- Floor and side walls of a welded frame in a robot base; joins two axle channels and carries the electronics.
- Datum: middle of the underside, x forward (mm).
- Axle channels: 56 wide, 275.6 long, 22 high, across the floor at x ±146, welded between the walls.
- Uprights: in the corners at x ±118, with 16 wide legs along the walls toward the middle.
- Axles: 16 diameter, through the walls at x ±146, z 15.5.
- Plastic body below: M4 screws at x -100, 30, 100, y ±126. Room inside: 395 x 285.
- M4 studs: (0, ±107); x -112 and -74 at y -60 and 88.
- M3 studs: x ±53 and ±107 at y ±45; (-111, -92), (-45, -92), (50, -68), (106, -68), (45, 85), (111, 85). The modules on these shed heat downward.
- Load: 868 N in all, at times on two diagonal axles.
- 100 a year; damp.

Diagonal support twists the frame, so the walls must hold the channels' ends square. A folded steel channel does this without tools, and welds well. Its sheet is 1.2 mm, which makes it 278 wide over the 275.6 mm channels. S355 sheet is not sold so thin, so it is HC380LA, which is as strong.

The walls are 54 high beside the uprights and where they bridge the axles, and drop to 30 in the middle to save weight. Slots 20 wide leave 2 mm round each axle and open downward.

The bend stops at the uprights. Beyond them the walls lap the ends of the axle channels, with their lower edge 3 mm up. This leaves a step outside for the weld, clear of whatever stands on the channels.

Large windows lighten the floor, which stays whole under the heat-shedding modules. Studs and nuts are clinched into laser-cut holes, so the underside needs no loose hardware. The tray is powder coated after welding.

The part in FreeCAD (millimetres):

```python
"""Frame tray."""

import FreeCAD as App
import Part
from FreeCAD import Vector

WHEELBASE = 292
TYRE_D = 256  # 70/65-6.5, sold as 10 inch
AXLE_Z = TYRE_D / 2
BELLY_Z = 110
WALL = 2.5
SHEET = 1.5
TRAY_T = 1.2
TRAY_Z = BELLY_Z + WALL
TRAY_X, TRAY_Y, TRAY_H, TRAY_WAIST = 175, 139, 54, 30  # the walls are highest where they bridge the axles
FLOOR_WINDOWS = [  # x, y, length, width; the floor stays whole under controllers, converter and brake resistor, which it cools
    (78, -100, 74, 32), (-78, 67, 74, 24), (-78, 107, 74, 24),
    (0, 48, 46, 84), (0, -48, 46, 84), (TRAY_X, 0, 94, 180), (-TRAY_X, 0, 94, 180),
]
SHELL_SCREWS = [(x, s * 126) for x in (-100, 30, 100) for s in (1, -1)]
MEMBER_W = 56
AXLE_SLOT_W = 20
WALL_FOOT, WALL_FOOT_R = 3, 0.6  # at the axles the walls lap the cross members' webs, and leave a step outside for the weld
UPRIGHT_X = (WHEELBASE - MEMBER_W) / 2
UPRIGHT_LEG = 16
STRAP_SCREW_Y = 107
CONTROLLER_X = 80
CONTROLLER_SCREWS = (54, 90)
SHELF_X = -93
SHELF_Y = 14
PILLAR_PITCH = (38, 148)
RESISTOR_AT = (78, 85)
RESISTOR_SCREWS = 66
CONVERTER_AT = (-78, -92)
CONVERTER_SCREWS = 66
ADAPTER_AT = (78, -68)
ADAPTER_SCREWS = 56
CLINCH_HOLE = {3: 4.2, 4: 5.4}
BOTH = (1, -1)


def grid(pitch_x, pitch_y, x=0, y=0):
    """The four corners of a screw pattern."""
    return [(x + i * pitch_x / 2, y + j * pitch_y / 2) for i in BOTH for j in BOTH]


CONTROLLER_HOLES = [p for e in BOTH for p in grid(*CONTROLLER_SCREWS, e * CONTROLLER_X)]
STRAP_HOLES = [(0, s * STRAP_SCREW_Y) for s in BOTH]
PILLARS = grid(*PILLAR_PITCH, SHELF_X, SHELF_Y)
MODULES = [(CONVERTER_SCREWS, CONVERTER_AT), (ADAPTER_SCREWS, ADAPTER_AT), (RESISTOR_SCREWS, RESISTOR_AT)]
MODULE_HOLES = [(x + s * pitch / 2, y) for pitch, (x, y) in MODULES for s in BOTH]


def outline(points):
    """A prism across the whole tray, from x, z points."""
    corners = [Vector(x, -TRAY_Y - 1, z) for x, z in points]
    face = Part.Face(Part.makePolygon(corners + corners[:1]))
    return face.extrude(Vector(0, 2 * (TRAY_Y + 1), 0))


def trough(half_width, bottom, top, radius):
    """A block as long as the tray, with its two long bottom edges rounded."""
    block = Part.makeBox(2 * TRAY_X, 2 * half_width, top - bottom, Vector(-TRAY_X, -half_width, bottom))
    edges = [e for e in block.Edges
             if abs(e.CenterOfMass.z - bottom) < 1e-4 and abs(abs(e.CenterOfMass.y) - half_width) < 1e-4]
    return block.makeFillet(radius, edges)


def rounded_box(length, width, height, centre, axis, radius):
    """A centred box with the four edges along axis rounded."""
    box = Part.makeBox(length, width, height, centre - Vector(length / 2, width / 2, height / 2))
    edges = [e for e in box.Edges if abs(e.tangentAt(e.FirstParameter).dot(axis)) > 0.9]
    return box.makeFillet(radius, edges)


def axle_slot(x, y, depth):
    """An upright slot with a round top at the axle, open below the tray."""
    r = AXLE_SLOT_W / 2
    a, b = Vector(x - r, y, -1), Vector(x - r, y, axle)
    c, d = Vector(x + r, y, axle), Vector(x + r, y, -1)
    arc = Part.Arc(b, Vector(x, y, axle + r), c).toShape()
    wire = Part.Wire([Part.makeLine(a, b), arc, Part.makeLine(c, d), Part.makeLine(d, a)])
    return Part.Face(wire).extrude(Vector(0, depth, 0))


def holes(points, radius):
    return [Part.makeCylinder(radius, TRAY_T + 2, Vector(x, y, -1)) for x, y in points]


axle, shoulder, top = AXLE_Z - TRAY_Z, UPRIGHT_X - UPRIGHT_LEG - 6, TRAY_H + 1

tray = trough(TRAY_Y, 0, TRAY_H, 2 * TRAY_T).cut(trough(TRAY_Y - TRAY_T, TRAY_T, top, TRAY_T))

tray = tray.cut(outline([(-shoulder, top), (35 - shoulder, TRAY_WAIST), (shoulder - 35, TRAY_WAIST), (shoulder, top)]))
for e in BOTH:
    tray = tray.cut(outline([(e * (TRAY_X - 18), top), (e * (TRAY_X + 1), TRAY_WAIST - 2), (e * (TRAY_X + 1), top)]))

for s in BOTH:  # the bend stops at the uprights; beyond them the cross members carry the walls
    for e in BOTH:
        tray = tray.cut(axle_slot(e * WHEELBASE / 2, s * TRAY_Y - 7, 14))
        tray = tray.cut(rounded_box(2 * (TRAY_X - UPRIGHT_X + SHEET), 14, 2 * WALL_FOOT,
                                    Vector(e * TRAY_X, s * TRAY_Y, 0), Vector(0, 1, 0), WALL_FOOT_R))

for x, y, length, width in FLOOR_WINDOWS:
    tray = tray.cut(rounded_box(length, width, TRAY_T + 2, Vector(x, y, TRAY_T / 2), Vector(0, 0, 1), 10))

drills = holes(SHELL_SCREWS, CLINCH_HOLE[4] / 2)
drills += holes(CONTROLLER_HOLES + MODULE_HOLES, 1.5)  # M3 clinch studs
drills += holes(STRAP_HOLES + PILLARS, 2)  # M4 clinch studs
for drill in drills:
    tray = tray.cut(drill)

result = tray.removeSplitter()
Part.show(result)
```
